A robot fish's head is a box open on its left side. This part closes it and carries one end of the steering fins' shaft. Positions are (y ahead, z up) in mm from the rear joint's axis at keel level.

- Box face: corners (5,38), (33,38), (33,8), (165,8), (220,65), (220,115), (211,137), (140,150), (33,150), (33,109), (5,109).
- Opening: up to 202 long and 109 high, ringed by 2 mm sealing cord in the box.
- M4 fasteners: (50,142), (118,142), (176,135), (205,128), (211,67), (162,16), (103,16), (42,16), (13,102), (9.5,42.5).
- Dowels, 4 mm: (92,143) and (92,14.5). They must restore the shaft's place after each opening.
- Shaft bearing housing: 14 mm nose, cemented in at (92,90).
- Water inside must be visible from outside.
- Fresh water, 30 kPa outside pressure.
- Two a year.

Seeing water through the part calls for a clear sheet. I choose acrylic 5 mm thick, which laser-cuts cleanly and takes cement.

The widest span is 109 mm. As a simply supported strip it sees 0.75 × 0.030 × 109² / 5² = 10.7 MPa at full depth. Even three times that beside the housing's hole, 32 MPa, stays below acrylic's short-term strength of about 70 MPa. That is a margin against breaking, not against crazing. Laser-cut edges hold tension and craze under load or where cement wets them. So the sheet must be annealed at about 80 °C for some hours and cooled slowly, after all cutting and before the housing is cemented in.

The outline follows the box face, so the rim bears all round the cord. Fastener holes are 4.5 mm and leave the locating to the dowels. The upper dowel has a 4.03 mm round hole. The lower one has a slot 1 mm longer in height, so the two cannot fight over their spacing. The hole is reamed, and the slot is finished by milling.

The housing's hole is 14.05 mm, which leaves 0.025 mm all round for cement. A laser's spread and taper of about 0.1 mm would swallow that gap, so this hole is cut small and milled to size, in one setting with the dowels' hole and slot.

The part in CadQuery (millimetres):

```python
"""Head cover."""

import cadquery as cq

HEIGHT = 150
TONGUE_TOP, TONGUE_UNDER = 109, 38  # top and underside of the box's narrow rear end
COVER_T = 5
SLIP = 0.03  # a hole that slides over a dowel is reamed so much over size
BOLT_HOLE = 4.5
HEAD_W = 85
HEAD_RIGHT = HEAD_W / 2
HEAD_BACK, HEAD_BROW, HEAD_BELLY = 33, 140, 8
HEAD_NOSE, CHIN_Y, CHIN_Z = 220, 165, 65
CHEEK_Y = 5
HEAD_FRONT = [
    (HEAD_BACK, TONGUE_UNDER), (HEAD_BACK, HEAD_BELLY), (CHIN_Y, HEAD_BELLY), (HEAD_NOSE, CHIN_Z), (HEAD_NOSE, 115),
    (211, 137), (HEAD_BROW, HEIGHT), (HEAD_BACK, HEIGHT), (HEAD_BACK, TONGUE_TOP),
]
HEAD_COVER_OUTLINE = HEAD_FRONT + [(CHEEK_Y, TONGUE_TOP), (CHEEK_Y, TONGUE_UNDER)]
DORSAL_BOLTS = [(50, 142), (118, 142)]  # these two also pin the dorsal fin
HEAD_BOLTS = DORSAL_BOLTS + [(176, 135), (205, 128), (211, 67), (162, 16), (103, 16), (42, 16), (13, 102)]
CORNER_SCREW = (9.5, 42.5)  # its screw ends in a blind hole in the box
PECTORAL_Y = 92
PECTORAL_Z = 90
HOUSING_NOSE_D = 14
GLUE_GAP = 0.025
COVER_PINS = [(PECTORAL_Y, 143), (PECTORAL_Y, 14.5)]
COVER_PIN_D = 4
PIN_SLOT_PLAY = 1


cover = (
    cq.Workplane("YZ")
    .workplane(offset=-HEAD_RIGHT)
    .polyline(HEAD_COVER_OUTLINE)
    .close()
    .pushPoints(HEAD_BOLTS + [CORNER_SCREW])
    .circle(BOLT_HOLE / 2)
    .pushPoints([(PECTORAL_Y, PECTORAL_Z)])
    .circle(HOUSING_NOSE_D / 2 + GLUE_GAP)
    .pushPoints([COVER_PINS[0]])
    .circle((COVER_PIN_D + SLIP) / 2)
    .pushPoints([COVER_PINS[1]])
    .slot2D(PIN_SLOT_PLAY + COVER_PIN_D + SLIP, COVER_PIN_D + SLIP, 90)
    .extrude(COVER_T)
)

result = cover
```
